- Side plate of an insulated cargo box in a glider. It also holds an upright divider behind a part load.
- Datum: y aft from the nose, z up from the ground.
- Bay: walls at y 74 and 250. The front one curves aft toward the sides, and stands at y 75.1 at this plate's outer face. The floor is at z 22.6 from y 124 to 209 and slopes up at 28° ahead and 25° behind. The box's lid lies above, its underside between z 120 and 132.
- The strip forming the box's ends and bottom is glued to the inner face. Its outside corners have a radius of 6 mm.
- Divider: 1.5 mm thick. On each edge it has two tabs, 18 mm high and 2.8 mm long, centred at z 53 and 101.
- It must fit every 12 mm or closer from y 127 to 207, and once more at y 227.
- It holds 1 kg back when the box stands on its tail: 10 N.
- The shop cuts no slot under 2.2 mm in 3 mm stock.
- 200 a year; chilled load.

- **Form:** a flat plate of 3 mm foam, laser-cut to the bay's profile with lower corners rounded at 6 mm to match the strip. It is symmetric through its thickness, so one outline serves both sides.
- **Divider places:** nine at a 10 mm pitch from y 127, and a tenth at y 227. Ribs moulded on the inside would need a tool and take width from the load, so the tabs go into slots cut right through.
- **Slots:** 2.2 mm wide, the narrowest possible here, which leaves the 1.5 mm divider a little loose. They are 18.2 mm high.
- **Strength:** 7.8 mm of foam stays between slots. Four tabs share 10 N, so each bears 2.5 / (18 × 2.8) = 0.05 MPa.
- **Cost of this choice:** twenty open slots leak air and cold, so tape must close them from outside.

CAD program (CadQuery, mm):

```python
"""Canister side. With two rows of slots for the divider, which tapes close from outside.
It is drawn lying flat: x here is the brief's y (aft from the nose), and y here is its z (up from the ground)."""

import math
import cadquery as cq

SKIN = 1
BOARD = 1.5  # ribs, former, floor, plies of the joiner
FOAM = 3  # canister walls and mounting pads
TAPE = 0.15
GLUE = 0.1  # glue line, and play on each side of a tab
NARROW_SLOT = 2.2  # for a tab of board: the narrowest that the laser cuts in stock 3 thick
SKID_DEPTH = 20  # under the belly
BODY_NOSE = ((0, 90), (64, 90))  # (y, z) at the keel and at the root
BODY_TOP = (  # slope of a facet, y of its rear crease at the keel and at the root
    (46, 18, 81), (14.5, 81, 100), (10, 144, 142), (-3, 217, 208), (-15, 283, 222), (-1, 337, 230), (7, 350, 236))
BODY_CHIN = ((-39, 77, 87), (-28, SKID_DEPTH, 82))  # slope, z of its rear crease at the keel and at the root
BELLY_END = (210, 176)  # where the level belly ends, at the keel and at the root
BELLY_RISE, TAIL_RISE = 25, 37  # slopes of the two rear facets underneath
DECK = ((-15, 251), (-19, 296))  # between the fins: slope and rear y of the lid's last facet and of the deck's first
TAIL_DEPTH = 1.9
JOINER_Y, REAR_FORMER_Y = 74, 251  # the joiner's rear face, the former's middle
CAN_PLAY, CAN_AHEAD = 0.5, 1.5  # beside and behind the canister, and ahead of it, where the joiner curves
DIVIDER_Y, DIVIDER_PITCH, DIVIDER_PLACES = 127, 10, 9  # the first of its places over the level belly
DIVIDER_TAIL_Y = 227
DIVIDER_HEIGHT = 102  # from the canister's floor to its lid
DIVIDER_TAB, DIVIDER_TAB_PITCH = (2.8, 18), 48


def tan(degrees):
    return math.tan(math.radians(degrees))


def run(p, slope, x):
    return cq.Vector(x, p.y + (x - p.x) * tan(slope))


def drop(p, slope, y):
    return cq.Vector(p.x + (y - p.y) / tan(slope), y)


def meet(p, slope_p, q, slope_q):
    return run(p, slope_p, (q.y - p.y + p.x * tan(slope_p) - q.x * tan(slope_q)) / (tan(slope_p) - tan(slope_q)))


def top_line(nose, rows):
    line = [nose]
    for row in rows:
        line.append(run(line[-1], row[0], row[1]))
    return line


def middle_section():
    """Corners at the keel from the nose aft: those on top, and those underneath."""
    top = top_line(cq.Vector(*BODY_NOSE[0]), BODY_TOP)
    under = [top[0]]
    for row in BODY_CHIN:
        under.append(drop(under[-1], row[0], row[1]))
    level_end, tail = run(under[-1], 0, BELLY_END[0]), top[-1] - cq.Vector(0, TAIL_DEPTH)
    under += [level_end, meet(level_end, BELLY_RISE, tail, TAIL_RISE), tail]
    return [*top[:4], *top_line(top[4], DECK), top[-1]], under


def walls(corners, lift):
    """The facets between corners that run clockwise, lifted, each as a point and its outward normal."""
    found = []
    for p, q in zip(corners, corners[1:]):
        normal = cq.Vector(0, 0, 1).cross(q - p).normalized()
        found.append((p + normal * lift, normal))
    return found


def room(limits):
    """The outline of the largest plate that fits between the walls with a glue line."""
    outline = [cq.Vector(x, y) for x, y in ((-600, -600), (600, -600), (600, 600), (-600, 600))]
    for point, normal in limits:
        over = [(p - point).dot(normal) + GLUE for p in outline]
        kept = []
        for p, q, a, b in zip(outline, outline[1:] + outline[:1], over, over[1:] + over[:1]):
            if a <= 0:
                kept.append(p)
            if a * b < 0:
                kept.append(p + (q - p) * (a / (a - b)))
        outline = kept
    return outline


BAY_REAR = REAR_FORMER_Y - BOARD / 2
CAN_FRONT = JOINER_Y + CAN_AHEAD
CAN_REAR = BAY_REAR - CAN_PLAY
CAN_BOTTOM, CAN_CEILING = -SKIN - GLUE - BOARD - TAPE, -SKIN - 2 * GLUE - FOAM  # off the outer surface
DIVIDER_MIDDLE = SKID_DEPTH - CAN_BOTTOM + FOAM + GLUE + DIVIDER_HEIGHT / 2
DIVIDERS_Y = [*[DIVIDER_Y + k * DIVIDER_PITCH for k in range(DIVIDER_PLACES)], DIVIDER_TAIL_Y]

top, under = middle_section()
ends = [
    (cq.Vector(CAN_FRONT - GLUE, 0), cq.Vector(-1, 0)),
    (cq.Vector(CAN_REAR + GLUE, 0), cq.Vector(1, 0)),
]
outline = room([*walls(top[1:6], CAN_CEILING + GLUE / 2), *walls(under[4:0:-1], CAN_BOTTOM + GLUE), *ends])

slots = (
    cq.Workplane("XY")
    .pushPoints([(y, DIVIDER_MIDDLE + s * DIVIDER_TAB_PITCH / 2) for y in DIVIDERS_Y for s in (-1, 1)])
    .rect(NARROW_SLOT, DIVIDER_TAB[1] + 2 * GLUE)
    .extrude(FOAM, both=True)
)

side = (
    cq.Workplane("XY")
    .polyline(outline)
    .close()
    .extrude(FOAM / 2, both=True)
    .edges("|Z")
    .edges(cq.selectors.BoxSelector((0, 0, -FOAM), (CAN_REAR + FOAM, DIVIDER_MIDDLE, FOAM)))
    .fillet(2 * FOAM)
    .cut(slots)
)

result = side
```
